Suction tool body for a packaging robot that lifts plastic lids of up to 40 g.

- Robot flange: ISO 9409-1-31.5-4-M5. 20 mm recess, 3.2 mm deep; four M5 on 31.5 mm; 5 mm dowel on the same circle. Air comes through a 4 mm hole in its middle.
- Two suction cups face down, 40 mm apart about the centre, 20 mm across, each on an M5 stem 4.5 mm long.
- One upward M5 port for a vacuum gauge, clear of the 40 mm flange and of the 56 mm housing round it, which starts 2 mm above the flange's face and doesn't turn with it.
- Vacuum to lift, a puff of pressure to release.
- The flange may carry 3 kg in all; accelerations reach 13 g with a lid.
- Hosed down, no outside tubes wanted.
- 200 a year.

With no tubes allowed outside, the air has to run inside the plate. A 4.2 mm gallery, drilled along the middle from both ends and plugged with M5 screws, joins the flange's air hole, both cups and the gauge port.

That gallery sets the thickness: 9 mm leaves 2.4 mm over and under it. The cups' and gauge's threads need more depth, so they stand on 14 mm bosses, 4 mm high below and 3 mm above. The gauge port sits 38 mm from the centre, outside the flange, and its boss clears the housing by 3 mm.

A 3 mm spigot centres the plate in the flange, with an O-ring seat in its top that seals the air way. The dowel is pressed into the plate and fixes its angle.

I mill it from 6061-T6. At 108 × 90 mm it weighs about 0.23 kg, a small part of the 3 kg. Four 5 mm holes stand at 76 × 68 mm.

CAD program (CadQuery, mm):

```python
"""Tool plate. A drilled gallery along x joins the flange's air hole to both cups and the gauge port."""

import math
import cadquery as cq

EDGE = 0.5  # lead-in chamfers
SPIGOT_PLAY = 0.03
DOWEL_PRESS = 0.03  # a bought dowel's seat is reamed this much under size
M5_D, M5_PITCH, M5_CORE, M5_CLEAR = 5, 0.8, 4.2, 5.5
RUN_OUT = 2  # pitches drilled past a blind thread
TOOL_PCD = 31.5
TOOL_PILOT = 20
TOOL_PILOT_L = 3
PLATE_L, PLATE_W, PLATE_T, PLATE_CORNER, PLATE_HOLES = 108, 90, 9, 2, (76, 68)
PLATE_WELL_D, PLATE_SEAL_D, PLATE_SEAL_DEPTH, PLATE_BOSS_D = 10, 16, 1.4, 14
PORT_TAPPED = 7
GAUGE_TAPPED = 5.4
CUP_TAPPED = 6.4
CUP_X = 20
CUP_BOSS_H = 4
GAUGE_X = -38
WELL_DEPTH = TOOL_PILOT_L + PLATE_T - 2


def point_of(d, angle=140):
    return d / 2 / math.tan(math.radians(angle / 2))


def tapped_hole(depth):
    """Blind M5 tapped hole, down from the origin, with the drill's run-out."""
    r, core, drilled = M5_D / 2, M5_CORE / 2, depth + RUN_OUT * M5_PITCH
    return (
        cq.Workplane("XZ")
        .polyline([(0, 0), (r, 0), (r, -depth), (core, -depth), (core, -drilled), (0, -drilled - point_of(M5_CORE))])
        .close()
        .revolve(360, (0, 0, 0), (0, 1, 0))
    )


top = cq.Workplane("XY", origin=(0, 0, TOOL_PILOT_L))
face = cq.Workplane("XY")

spigot = (
    cq.Workplane("XY")
    .circle((TOOL_PILOT - SPIGOT_PLAY) / 2)
    .extrude(TOOL_PILOT_L)
    .edges(">Z")
    .chamfer(EDGE)
)
gauge_boss = cq.Workplane("XY").center(GAUGE_X, 0).circle(PLATE_BOSS_D / 2).extrude(TOOL_PILOT_L)
cup_bosses = (
    cq.Workplane("XY", origin=(0, 0, -PLATE_T))
    .pushPoints([(CUP_X, 0), (-CUP_X, 0)])
    .circle(PLATE_BOSS_D / 2)
    .extrude(-CUP_BOSS_H)
)

plate = (
    cq.Workplane("XY")
    .rect(PLATE_L, PLATE_W)
    .extrude(-PLATE_T)
    .edges("|Z")
    .fillet(PLATE_CORNER)
    .union(spigot)
    .union(gauge_boss)
    .union(cup_bosses)
)

plate = (
    plate.copyWorkplane(top)
    .pushPoints([(0, 0)])
    .cboreHole(PLATE_WELL_D, PLATE_SEAL_D, PLATE_SEAL_DEPTH, WELL_DEPTH)
)

plate = plate.cut(tapped_hole(GAUGE_TAPPED).translate((GAUGE_X, 0, TOOL_PILOT_L)))
cup_hole = tapped_hole(CUP_TAPPED).rotate((0, 0, 0), (1, 0, 0), 180)
for x in (CUP_X, -CUP_X):
    plate = plate.cut(cup_hole.translate((x, 0, -PLATE_T - CUP_BOSS_H)))

plate = plate.copyWorkplane(face).polarArray(TOOL_PCD / 2, 45, 360, 4).hole(M5_CLEAR, PLATE_T)
plate = plate.copyWorkplane(face).pushPoints([(0, TOOL_PCD / 2)]).hole(5 - DOWEL_PRESS, PLATE_T)
plate = plate.copyWorkplane(face).rarray(*PLATE_HOLES, 2, 2).hole(M5_D, PLATE_T)

for plane, x in (("YZ", PLATE_L / 2), ("ZY", -PLATE_L / 2)):
    plate = (
        plate.copyWorkplane(cq.Workplane(plane, origin=(x, 0, -PLATE_T / 2)))
        .pushPoints([(0, 0)])
        .cboreHole(M5_CORE, M5_D, PORT_TAPPED, PLATE_L / 2)
    )

result = plate
```
